This is the front lower cover of a patrol robot, 100 a year. It keeps spray out and carries sensors and a light strip, under 1 kg in all. Shoes will kick it.

Datum: floor under the axle's middle, y rearward.
- Floor pan above: underside z 102.5, M4 nuts at (±80, −92) and (±172, −62). Screws under the pan behind y −78 stay reachable.
- Rear cover: meets ours at y 0, sharing a 27 mm axle bush at z 137.5.
- Light strip on our top edge: underside z 200 at y 0, falling 5° forward. It tapers out between y −190 and −150; behind that our edge may rise to z 213. Its inner rail takes six 2.9 mm screws at x ±35, ±105, ±172, 8 below the strip.
- Sensor holders: six of 24.8 mm at x ±15.5, ±115, ±146, z 149; two of 12.8 at x ±176, z 149; one of 17.8 underneath at (0, −162).

Stay behind y −230.

Kicks call for a tough skin, and 100 a year for a cheap plug and no mould. I form it from 5 mm ABS sheet under vacuum: over the plug its area grows about 1.6 times, which leaves the drawn wall of 3 mm on average and less at the corners. The walls lean outward all the way up, at the nose from about y −186 to −214 at the light strip, so the part lifts off its plug.

Under the nose I cut a bevel of about 19°, which gives the underside sensor a sloping face to look out of. The floor is only a rim. Behind y −78 it opens up so that a tool reaches the pan's screws.

The router cuts the top edge and the window after forming, and its ball leaves 11 mm radii in the window's corners. Ports are 25, 13 and 18 mm, each 0.2 over its holder for glue. The four floor holes are 5 mm for M4, to take up scatter in the formed sheet. A 0.6 mm seam parts the two covers.

The model, in CadQuery:

```python
"""Bumper."""

import math
import cadquery as cq

TYRE_D = 275
AXLE_Z = TYRE_D / 2
WALL = 3
SEAM = 0.3
WAIST_Z, WAIST_RISE, LIGHT_H = 215, 5, 15
FLOOR_Z = 99.5
TUB_TOP = [(0, -215), (73, -213), (163, -199), (217, -152), (222, -58), (222, 60), (222, 170), (243, 290), (212, 436), (108, 503), (0, 517)]
TUB_SWAGE = [(0, -192, 131), (72, -190, 131), (160, -182, 131), (206, -142, 131), (216, -58, 130), (216, 60, 128), (216, 170, 128), (229, 278, 158), (204, 416, 203), (104, 482, 213), (0, 496, 215)]
TUB_FLOOR = [(0, -170), (70, -169), (153, -164), (198, -130), (210, -58), (212, 60), (212, 170), (217, 272), (192, 388), (98, 460), (0, 478)]
CHIN_CUT = [(-190, 124), (-118, FLOOR_Z)]  # the bevel under the bumper, (y, z)
TRIM_R = 11  # the router's ball leaves this in the corners of a window
FLOOR_WINDOW = [(140, -78), (150, -44), (199, -37), (199, 37), (160, 50), (160, 225), (136, 250), (136, 402), (50, 456)]
AXLE_WINDOW_D = 26
LIGHT_TAPER = (-190, -150)
LIGHT_TIP = 2
STRIP_SCREW_X = (-172, -105, -35, 35, 105, 172)
STRIP_SCREW_DROP = 8
SONAR_X = (-146, -115, -15.5, 15.5, 115, 146)
SONAR_Z = 149
SONAR_HOLE_D = 25
DROP_HOLE_D = 13
MIDDLE_HOLE_D = 18
DROPS = [(-176, -300, 149), (176, -300, 149)]  # where a drop sensor's port is seen from
MIDDLE_DROP = (0, -162, 0)  # likewise in the caster's lane, from below
TRAY_Z = FLOOR_Z + WALL
BUMPER_SCREWS = [(x, y) for h, y in ((80, -92), (172, -62)) for x in (-h, h)]
WAIST_PLANE = cq.Plane((0, 0, WAIST_Z), (1, 0, 0), (0, -math.sin(math.radians(WAIST_RISE)), math.cos(math.radians(WAIST_RISE))))
TUB_PLANE = cq.Plane(WAIST_PLANE.toWorldCoords((0, 0, -LIGHT_H)), (1, 0, 0), WAIST_PLANE.zDir)


def height(plane, y):
    return plane.origin.z - (y - plane.origin.y) * plane.zDir.y / plane.zDir.z


def whole(half):
    """An outline from its right half."""
    return [(-x, y) for x, y in half[::-1] if x] + list(half)


def ring(half, level=None):
    """Points of the fair closed curve that a half control polygon steers, from the tail round; level gives z from x and y."""
    poles = [cq.Vector(*p) for p in half[::-1]] + [cq.Vector(-p[0], *p[1:]) for p in half[1:-1]]
    points = []
    for k in range(len(poles)):
        a, b, c, d = (poles[(k + i) % len(poles)] for i in (-1, 0, 1, 2))
        points += [(a + b * 4 + c) * (1 / 6), (a + b * 23 + c * 23 + d) * (1 / 48)]
    return [cq.Vector(p.x, p.y, level(p.x, p.y)) for p in points] if level else points


def quarters(points):
    """The closed spline through a ring's points, as four edges: left, front, right, rear."""
    count = len(points)

    def slope(j):
        return sum(((points[(j + k) % count] - points[j - k]) * (-3 * (math.sqrt(3) - 2) ** k) for k in range(1, 12)), cq.Vector())

    cuts = [count // 8, 3 * count // 8, 5 * count // 8, 7 * count // 8, 9 * count // 8]
    return [
        cq.Edge.makeSpline(
            [points[j % count] for j in range(a, b + 1)],
            tangents=[slope(a), slope(b % count)],
            parameters=list(range(a, b + 1)),
            scale=False,
        )
        for a, b in zip(cuts, cuts[1:])
    ]


def hull(rings, out):
    """A solid through rings, creased at each, and grown by out.
    The floor moves with it; the top stays in its plane."""
    count = len(rings[0])

    def normal(wall, i, j):
        along = rings[i][(j + 1) % count] - rings[i][j - 1]
        return (rings[wall + 1][j] - rings[wall][j]).cross(along).normalized()

    def grown(i, j):
        own = normal(max(i - 1, 0), i, j)
        if i == len(rings) - 1:
            cos = own.dot(TUB_PLANE.zDir)
            return rings[i][j] + (own - TUB_PLANE.zDir * cos) * (out / (1 - cos * cos))
        other = normal(i, i, j) if i else cq.Vector(0, 0, -1)
        return rings[i][j] + (own + other) * (out / (1 + own.dot(other)))

    loops = [quarters([grown(i, j) for j in range(count)]) for i in range(len(rings))]
    walls = [cq.Face.makeRuledSurface(a, b) for lower, upper in zip(loops, loops[1:]) for a, b in zip(lower, upper)]
    ends = [cq.Face.makeFromWires(cq.Wire.assembleEdges(loop)) for loop in (loops[0], loops[-1])]
    return cq.Solid.makeSolid(cq.Shell.makeShell(ends + walls))


def tub_hull(out=0):
    """Bumper and skirt as one body."""
    floor = ring(TUB_FLOOR, lambda x, y: FLOOR_Z)
    swage = ring(TUB_SWAGE)
    top = ring(TUB_TOP, lambda x, y: height(TUB_PLANE, y))
    top = [b + (b - a) * ((LIGHT_H + 4) / (b - a).dot(TUB_PLANE.zDir)) for a, b in zip(swage, top)]
    (y0, z0), (y1, z1) = CHIN_CUT
    chin = (
        cq.Workplane(cq.Plane((0, y0, z0), (1, 0, 0), (0, z0 - z1, y1 - y0)))
        .workplane(offset=-out)
        .rect(1000, 1000)
        .extrude(-500)
    )
    return (
        cq.Workplane(obj=hull([floor, swage, top], out))
        .cut(chin)
        .faces("%PLANE")
        .faces("not >Z")
        .edges("not %LINE")
        .fillet(max(1, 6 + out))
    )


def spot(skin, origin, way):
    """The place where a line first meets a skin: z along its normal."""
    origin, way = cq.Vector(origin), cq.Vector(way)
    inside = cq.Edge.makeLine(origin, origin + way * 1000).intersect(skin)
    point = min((v.Center() for v in inside.Vertices()), key=lambda p: (p - origin).Length)
    normal = skin.facesIntersectedByLine(origin, way)[0].normalAt(point)
    return cq.Plane(point, normal=normal * -math.copysign(1, normal.dot(way)))


def holes(body, places, d, z0, z1):
    """Round holes along each place's own z."""
    for place in places:
        body = body.cut(cq.Workplane(place).workplane(offset=z0).circle(d / 2).extrude(z1 - z0))
    return body


tub = tub_hull()
skin = tub.val()

# The bumper's top edge (y, z): it follows the light strip's taper.
hem = [(y, height(TUB_PLANE, y)) for y in (-280, LIGHT_TAPER[0])]
hem += [(y, height(WAIST_PLANE, y) - LIGHT_TIP) for y in (LIGHT_TAPER[1], -SEAM)]
region = (
    cq.Workplane("YZ", origin=(-400, 0, 0))
    .polyline([*hem, (-SEAM, 50), (-280, 50)])
    .close()
    .extrude(800)
    .edges("|X and (not (<Y or >Y))")
    .fillet(TRIM_R)
)
bumper = region.intersect(tub).cut(tub_hull(-WALL))

# Windows for the floor and the axle
floor_window = (
    cq.Workplane(origin=(0, 0, FLOOR_Z - 1))
    .polyline(whole(FLOOR_WINDOW))
    .close()
    .extrude(WALL + 2)
    .edges("|Z")
    .fillet(TRIM_R)
)
axle_window = cq.Workplane("YZ", origin=(0, 0, AXLE_Z)).circle(AXLE_WINDOW_D / 2).extrude(250, both=True)
bumper = bumper.cut(floor_window).cut(axle_window)

# Sensor ports
sonar_places = [spot(skin, (x, -300, SONAR_Z), (0, 1, 0)) for x in SONAR_X]
drop_places = [spot(skin, origin, (0, 1, 0)) for origin in DROPS]
bumper = holes(bumper, sonar_places, SONAR_HOLE_D, -8, 3)
bumper = holes(bumper, drop_places, DROP_HOLE_D, -8, 3)
bumper = holes(bumper, [spot(skin, MIDDLE_DROP, (0, 0, 1))], MIDDLE_HOLE_D, -8, 3)

# Screws in the floor
bumper = bumper.cut(
    cq.Workplane(origin=(0, 0, FLOOR_Z - 1)).pushPoints(BUMPER_SCREWS).circle(5 / 2).extrude(TRAY_Z - FLOOR_Z + 2)
)

# A row in the bumper, under the light strip.
strip_screw_places = [spot(skin, TUB_PLANE.toWorldCoords((x, -300, -STRIP_SCREW_DROP)), TUB_PLANE.yDir) for x in STRIP_SCREW_X]
bumper = holes(bumper, strip_screw_places, 3.4, -6, 2)

result = bumper
```
